Background: a toy robot's wooden arm turns in a round hole in the body's side, and this piece holds the arm's stack together from inside the body.
- The side wall is 2.5 mm thick; its hole is 9.6 mm across.
- The detent is an upright leaf cut in that wall just behind the hole, 1.5 mm wide and rooted 17 mm below the axis. Its window, with a 1 mm slit on each side of the leaf, opens into the hole and reaches 7.3 mm behind the axis.
- Four pieces go on from outside, each 2.5 mm thick with a slot of 2.42 × 4.42 mm: a 9.4 mm disc that turns in the hole, an 11 mm washer, a toothed disc and the arm.
- All must turn together against a detent of about 10 N mm.
- The stack needs about 0.3 mm of end play in the wall, even when a child pushes everything fully home.
- Only the arm, outermost, may be glued.
- Inside the wall there is 10 mm of free room, and 10 mm round the axis.
- Output: 100,000 a year.

End play that survives a hard push has to be built into the shape. I cut a step 2.8 mm high and 6 mm wide under the head. It passes through a loose inner washer, 2.5 mm thick, that lies between head and wall. The turning disc seats on the step, so head and outer washer stand 2.8 + 2.5 = 5.3 mm apart round 5 mm of inner washer and wall. A thicker inner washer would eat into the play, so the step is cut to the sheet's measured thickness plus 0.3 mm.

The head is 12 mm long and 2.5 mm deep. It overlaps the 9.6 mm hole by 1.2 mm at each end, which alone would hold the key only where the wall is whole. With the arm near level, one end would bear on nothing but the detent's leaf: at 50 N/mm² that breaks under 50 × (1.5 × 2.5² / 6) / 17 = 4.6 N, and hole and window then leave 4.8 + 7.3 = 12.1 mm, enough for the key to tip out. A longer head doesn't cure this, as the window runs down to the leaf's root: with the arm raised 37°, the lower end of an 18 mm head is 9 × cos 37° = 7.2 mm behind the axis, still over the window but for a corner. So the inner washer is round and 18 mm across. At every arm angle it reaches 9 mm from the axis, 1.7 mm past the window and 1 mm short of the free room's edge. I ask the outer washer's designer for it, in 2.5 mm plywood with a clear slot of 2.8 × 6.2 mm; it goes on first, and dry. With the head and the play it takes 5.3 mm of the 10 mm inside the wall. The shank is 4.5 mm wide and grips the four slots; being flat, it carries the detent's torque without a pin. It reaches 13.5 mm from the head: the step, four thicknesses and 0.7 mm over, which shows that the arm is fully home and gives the glue an edge.

It is laser-cut from 2.5 mm plywood, the thickness that the slots ask for.

CAD program (FreeCAD, mm):

```python
"""Arm key. Carries bush, washer, cog and arm, pushed home against its step."""

import FreeCAD as App
import Part
from FreeCAD import Vector

PLY = 2.5
LEAD = 0.3  # lead-in on the shank's tip
PANEL_R = 0.5
EYE_TAB = 4.5
KEY_HEAD = 12
KEY_PLAY = 0.3  # the side panel's end play
KEY_STEP, KEY_STEP_W = PLY + KEY_PLAY, 6  # passes through the loose inner washer, and the bush seats on it
KEY_PROUD = 0.7


def tab(width, length=PLY):
    """A tab along +x, with a lead-in."""
    half = width / 2
    points = [(0, -half), (length - LEAD, -half), (length, LEAD - half), (length, half - LEAD), (length - LEAD, half), (0, half)]
    outline = Part.makePolygon([Vector(x, y, -PLY / 2) for x, y in points + points[:1]])
    return Part.Face(outline).extrude(Vector(0, 0, PLY))


head = Part.makeBox(PLY, KEY_HEAD, PLY, Vector(-PLY, -KEY_HEAD / 2, -PLY / 2))
head = head.makeFillet(PANEL_R, [e for e in head.Edges if e.BoundBox.ZLength > PLY / 2])
step = Part.makeBox(KEY_STEP, KEY_STEP_W, PLY, Vector(0, -KEY_STEP_W / 2, -PLY / 2))
shank = tab(EYE_TAB, KEY_STEP + 4 * PLY + KEY_PROUD)
key = head.multiFuse([step, shank]).removeSplitter()

result = key
Part.show(result)
```
